Two bladed discs form the inlet rows of a turbomolecular pump's rotor, which must take in at least 400 L/s of nitrogen at 50,000 rpm, turning anticlockwise seen from above, at up to 120 °C. Each sits on a 46.1 mm shaft seat and must stay tight at speed. Heights are from its top face, which bears on the piece above; the next disc bears 20 mm lower. A fixed blade row with a 64 mm bore occupies the space from 10 to 19 mm below, and a fixed ring of 148 mm bore surrounds the disc. Running gaps should be 1 mm. At two a pump, 800 are needed a year.

Stress comes from the disc's own mass, so I want strength for little weight: 7075-T6. The blank is turned, then the blades are milled on five axes.

The disc is 146 mm across and its hub 62 mm, which leaves 1 mm to the ring and to the fixed row's bore. The blades are 9 mm high, 1 mm short of the row below. The hub is 20 mm long and sets the pitch. A 46 mm bore gives 0.1 mm of shrink on the seat.

Thirty-two blades slope at 40°, upper edge leading, so they strike molecules downward. This steep angle keeps the row open for speed. They are 0.7 mm thick and start at 88 mm. The direct pull at their roots is ρω²(0.073² − 0.044²)/2 = 131 MPa. The gap there is 4.9 mm wide with 2.1 mm corner radii, so a 4 mm cutter fits.

The part in CadQuery (millimetres):

```python
"""Inlet rotor disc."""

from math import cos, pi, radians, sin, tan
import cadquery as cq

EDGE = 0.5
STACK_D = 158
ANGLE, HEIGHT, BLADE, ROOT_D, BLADES = 40, 9, 0.7, 88, 32  # blades without twist
NOSE, BORE, HUB_D = 2.1, 46, 62
TIP_D = 146
GAP = 1
PITCH = 2 * (HEIGHT + GAP)


def passage_cutter():
    """The gap between two blades, drawn in the plane square to their slope."""
    slope = radians(ANGLE)
    plane = cq.Plane(origin=(0, 0, -HEIGHT / 2), xDir=(1, 0, 0), normal=(0, cos(slope), sin(slope)))
    side = [(r, r * tan(pi / BLADES) * sin(slope) - BLADE / 2) for r in (ROOT_D / 2, STACK_D / 2)]
    corners = [(r, -w) for r, w in side] + side[::-1]
    outline = cq.Sketch().polygon(corners + corners[:1]).vertices().fillet(NOSE)
    return cq.Workplane(plane).workplane(offset=-PITCH).placeSketch(outline).extrude(2 * PITCH)


def disc_blank():
    return (
        cq.Workplane("XZ")
        .polyline([
            (BORE / 2 + EDGE, 0),
            (BORE / 2, -EDGE),
            (BORE / 2, -PITCH + EDGE),
            (BORE / 2 + EDGE, -PITCH),
            (HUB_D / 2, -PITCH),
            (HUB_D / 2, -HEIGHT),
            (TIP_D / 2, -HEIGHT),
            (TIP_D / 2, 0),
        ])
        .close()
        .revolve(360, (0, 0, 0), (0, 1, 0))
    )


def make_rotor_disc():
    cutter = passage_cutter().val()
    passages = (
        cq.Workplane("XY")
        .polarArray(0, 0, 360, BLADES)
        .eachpoint(lambda loc: cutter.moved(loc))
    )
    return disc_blank().cut(passages)


result = make_rotor_disc()
```
